- Carries a robot arm's first joint and ties it to the mast. 40 a year.
- Datum: the foot's face, z = 0, on the joint's axis.
- The foot seats on a mast wall backed by a plate, with clearance holes for six M6 screws on a 56 mm circle (30°, 90° and so on) and for 6 mm dowels at 0° and 120°.
- From z = 52 to 56 it passes an 80.5 mm hole in the mast's other wall.
- Inside, on the foot: a controller 64 mm across and 18 high, with two M3 screws on a 36 mm circle and a 20 mm socket that points out through the foot.
- The joint module slides in from the far end. It is 72 mm across and 86 mm deep, with twelve radial M3 threads 4.4 mm inside the mouth, at 15°, 45°, 75°, 105°, 135° and 150° to each side of 0°, and a 3 mm key pin at 90°. The wires behind it need 6 mm.
- A 9 mm wide rubber band covers those screws.
- Loads: 75 N m bending at the foot, 60 at the mouth; 82 N m twist.

Lengthwise the contents add up: 12 mm of foot, 18 of controller, 6 for the wires and 86 of module make 122 mm.

Everything but the holes is round, so it is turned from a 6061-T6 slug, then notched, drilled and tapped in a jig, and painted with the bore, the notch and the foot's face masked: the module has only 0.05 mm of play in the bore and its key pin 0.1 mm in the notch, and the foot's grip on the mast takes the twist. The outside is 80 mm, which passes the mast's hole with 0.25 mm all round. The bore is 72.

Over the last 9 mm the outside drops to 78 for the band. That leaves a 3 mm wall, the weakest section: 60 N m over 12.8 cm³ is 4.7 MPa, and even with the twelve countersunk holes it stays under 10.

The foot's 12 mm give the M6 screws almost two diameters of thread. In bending, the most loaded one takes 4 × 75/(6 × 0.056) = 0.9 kN. A 24 mm hole passes the socket, and a 3.1 mm notch in the mouth takes the key pin.

The model, in CadQuery:

```python
"""Pedestal."""

import math
import cadquery as cq

CLEAR = {2: 2.4, 2.5: 2.9, 3: 3.4, 4: 4.5, 5: 5.5, 6: 6.6, 8: 9}  # ISO 273 medium
SINK = 2.24  # ISO 10642: a countersunk head is so many diameters across


def polar(r, angle):
    return r * math.cos(math.radians(angle)), r * math.sin(math.radians(angle))


def around(count, start=0):
    return [start + k * 360 / count for k in range(count)]


def on_circle(d, angles):
    return [polar(d / 2, angle) for angle in angles]


BAND_W = 9
BAND_T = 1
RADIAL_Z, RADIAL_M = 4.4, 3  # radial screws: from a link's mouth, and thread
NECK_SIDE = 30  # at the mouth they keep so many degrees to each side of 180°, where other links of the arm have a neck
SCREWS = 6  # in a circle of axial screws; all cap screws in the arm are class 12.9
KEY_AT = 90
KEYWAY = (3.1, 5)

D, BORE, RADIALS = 80, 72, 12
foot_at = around(RADIALS, 15)
mouth_at = [min(angle, 180 - NECK_SIDE) if angle < 180 else max(angle, 180 + NECK_SIDE) for angle in foot_at]

J1_MOUTH = 122

FOOT_T, FOOT_CIRCLE, FOOT_M, FOOT_PIN, FOOT_PINS, FOOT_WAY, CONTROLLER_CIRCLE = 12, 56, 6, 6, (0, 120), 24, 36  # the pedestal

r, seat, way = D / 2, BORE / 2, FOOT_WAY / 2
pedestal = (
    cq.Workplane("XZ")
    .polyline([
        (way, 0), (r - 1, 0), (r, 1),
        (r, J1_MOUTH - BAND_W), (r - BAND_T, J1_MOUTH - BAND_W), (r - BAND_T, J1_MOUTH),
        (seat + 0.4, J1_MOUTH), (seat, J1_MOUTH - 0.4),
        (seat, FOOT_T), (way, FOOT_T),
    ])
    .close()
    .revolve(360, (0, 0, 0), (0, 1, 0))
)

# The notch for the module's key pin.
width, depth = KEYWAY
keyway = (
    cq.Workplane("XY")
    .box(8, width, depth + 1, centered=(False, True, False))
    .translate((seat - 2, 0, J1_MOUTH - depth))
    .rotate((0, 0, 0), (0, 0, 1), KEY_AT)
)
pedestal = pedestal.cut(keyway)

# radial screws
d, sink = CLEAR[RADIAL_M], SINK * RADIAL_M + 0.4
radial_sink = (
    cq.Workplane("XZ", origin=(r - BAND_T, 0, J1_MOUTH - RADIAL_Z))
    .polyline([(0.5, 0), (0.5, sink / 2), (0, sink / 2), ((d - sink) / 2, d / 2), (-4, d / 2), (-4, 0)])
    .close()
    .revolve(360, (0, 0, 0), (1, 0, 0))
)
for angle in mouth_at:
    pedestal = pedestal.cut(radial_sink.rotate((0, 0, 0), (0, 0, 1), angle))

# foot screws, foot pins and controller screws
foot = cq.Workplane("XY", origin=(0, 0, FOOT_T))
pedestal = (
    pedestal
    .copyWorkplane(foot).pushPoints(on_circle(FOOT_CIRCLE, around(SCREWS, 30))).hole(FOOT_M)
    .copyWorkplane(foot).pushPoints(on_circle(FOOT_CIRCLE, FOOT_PINS)).hole(FOOT_PIN)
    .copyWorkplane(foot).pushPoints(on_circle(CONTROLLER_CIRCLE, around(2))).hole(3)
)

result = pedestal
```
